Removable side panels close a folded cover of 2.5 mm steel sheet on a router's carriage, and each panel needs fixing points along the cover's edge. The panel is 2.5 mm thick, lies flat against that edge, and has 6.5 mm holes for M5 screws 14.5 mm in from the cover's outer surface. Fitters take the panels off at every service, and the carriage shakes; eight points per machine make 480 a year.

The cover's edge is only 2.5 mm thick and cannot hold a screw, so a small block of metal has to sit just inside it. A 24 mm square of 6 mm S235 is laser cut and welded to the sheet, with one face flush with the edge, so that the panel lies on both.

With the hole in the middle, its axis is 12 mm from the lug's side. Add the 2.5 mm sheet and it meets the panel's hole at 14.5 mm. A square with a central hole also has no wrong way round, which helps with 480 a year.

The M5 thread runs through the full 6 mm, more than seven turns, and stands repeated opening better than a thread in thin sheet. The lug is powder coated together with the cover, with its thread plugged: a coat of only 0.06 mm on the flanks would keep the screw out.

CAD program (CadQuery, mm):

```python
"""Tower lug."""

import cadquery as cq

TOWER_LUG = (24, 6)

size, t = TOWER_LUG
result = (
    cq.Workplane("XY")
    .box(size, t, size)
    .faces(">Y")
    .workplane(centerOption="CenterOfMass")
    .hole(5)
)
```
